Two small peristaltic pumps rinse a sampling probe. They sit one above the other inside the instrument's case, heads forward, and need a support on the floor.

Measured from the floor and from the plane of the pumps' flanges:
- Pump axes: 36 and 78 mm high, on one vertical line.
- Each pump: 160 g, flange 40 mm square, clearance holes for M3 at 32 mm square. The motor, 28 mm across and 46 long, extends behind the flange.
- Floor: two M3 threads, 14 mm behind the flange plane and 14 mm either side of the centre line.
- Pumps are replaced from the front, with no access to loose nuts behind.
- Occasional acid drops.

300 instruments a year, one support in each.

The load is about 3 N, so a plain angle with one bend is enough: 1.52 mm steel, laser-cut, bent and powder coated in black against the drops.

The face is 44 wide and 102 high, which backs both 40 mm flanges fully. Two 29 mm holes let the motors through with 0.5 mm all round. They leave 7.5 mm of sheet at each side and 13 mm between them.

Each pump is held by two screws on a diagonal of its pattern, ample for 1.6 N. Their 4.2 mm holes take clinch nuts, so a pump comes off from the front with a screwdriver.

The foot is 22 deep and points backward, under the motors, where it takes no extra floor. The price is that its two screws have to go in before the pumps.

CAD program (CadQuery, mm):

```python
"""Pump bracket."""

import cadquery as cq

CLEAR = {2.5: 2.9, 3: 3.4, 4: 4.5, 5: 5.5, 6: 6.6}
CLINCH_HOLE = 4.2
SHEET, BEND_R = 1.52, 1.6
PLATE_T = 12
FOOT_SHOW = 2
FLOOR_Z = FOOT_SHOW + PLATE_T
PUMP_Z = (50, 92)
PUMP_HOLES = 32
PUMP_MOTOR = (28, 46)
BRACKET_FOOT, BRACKET_HOLES = 22, (28, 14)
PUMP_BRACKET = (44, 102)
BRACKET_FACE = cq.Workplane("XZ", origin=(0, 0, -FLOOR_Z))

PUMP_SCREWS = [(i * PUMP_HOLES / 2, z + i * PUMP_HOLES / 2) for z in PUMP_Z for i in (-1, 1)]


def upright(width, height):
    """A bent bracket with its face on y = 0 and its foot toward +y."""
    section = [
        (0, 0),
        (BRACKET_FOOT, 0),
        (BRACKET_FOOT, SHEET),
        (SHEET, SHEET),
        (SHEET, height),
        (0, height),
    ]
    return (
        cq.Workplane("YZ")
        .polyline(section)
        .close()
        .extrude(width / 2, both=True)
        .edges("|X and <Y and <Z")
        .fillet(BEND_R + SHEET)
        .edges(cq.selectors.NearestToPointSelector((0, SHEET, SHEET)))
        .fillet(BEND_R)
        .copyWorkplane(cq.Workplane("XY", origin=(0, BRACKET_HOLES[1], 0)))
        .rarray(BRACKET_HOLES[0], 1, 2, 1)
        .circle(CLEAR[3] / 2)
        .cutBlind(2 * SHEET)
    )


bracket = (
    upright(*PUMP_BRACKET)
    .copyWorkplane(BRACKET_FACE)
    .pushPoints([(0, z) for z in PUMP_Z])
    .circle(PUMP_MOTOR[0] / 2 + 0.5)
    .cutBlind(-SHEET)
    .copyWorkplane(BRACKET_FACE)
    .pushPoints(PUMP_SCREWS)
    .circle(CLINCH_HOLE / 2)
    .cutBlind(-SHEET)
)

result = bracket
```
